Please design the piece that keeps two wheel bearings apart inside a track roller.

The roller turns on two sealed 6204 ball bearings (20 × 47 × 14 mm). Their outer rings sit against shoulders in the roller, and the facing sides of the bearings are 87.5 mm apart. A fixed axle bolt with a 20 mm plain shank passes through both. Its nut clamps the whole row of inner rings with 30 kN, and that force must go from one inner ring to the other without loading the balls. The inner ring's shoulder has an outside diameter of 28.6 mm; nothing that stands still may touch the seal or the outer ring.

The space is closed by the seals but can become damp. Each machine has four rollers, and we build 300 machines a year.

The clamp force has to pass through the inner rings only, so this is a sleeve as long as the gap: 87.5 mm. Its length matters most. Too short, and the nut squeezes the bearings toward each other; so both ends are faced on the lathe after parting.

The outside diameter is 28 mm, just inside the ring's 28.6 mm shoulder. That alone doesn't keep it off the seals: on its loose bore the sleeve can sit 0.5 mm off centre, and its side then stands 0.2 mm past the shoulder. The chamfer at each end sees to it: the end face reaches at most 14.1 mm from the axis, against the shoulder's 14.3, and the rest stands back from the seal. The bore is 21 mm. It slides over the 20 mm shank with 0.5 mm all round and needs no fit, so ordinary S235 tube serves without boring.

A 0.4 mm chamfer breaks both outer edges. It leaves an end face from 21 to 27.2 mm. The inner ring's corner at its bore is rounded by up to 1.5 mm, so the two touch only from 23 mm outward, on 166 mm². Under 30 kN that is 181 MPa, against a yield strength of 235. Zinc plating covers the damp.

The part in CadQuery (millimetres):

```python
"""Roller spacer."""

import cadquery as cq

COLLAR_L = 4
COLLAR_D = 28
COLLAR_BORE = 21
SLEEVE_EDGE = 0.4
WHEEL_BEARING = (20, 47, 14, 28.6)  # 6204-2RS: bore, outside, width, inner ring
BEAM_W = 134
BEAM_T = 5
BEAM_IN = BEAM_W - 2 * BEAM_T
WHEEL_PLAY = 0.5
ROLLER_L = BEAM_IN - 2 * COLLAR_L - WHEEL_PLAY
d = COLLAR_D
bore = COLLAR_BORE
length = ROLLER_L - 2 * WHEEL_BEARING[2]
edge = SLEEVE_EDGE

sleeve = (
    cq.Workplane("XY")
    .circle(d / 2)
    .circle(bore / 2)
    .extrude(length)
)
if edge:
    sleeve = sleeve.edges(cq.selectors.RadiusNthSelector(-1)).chamfer(edge)

result = sleeve
```
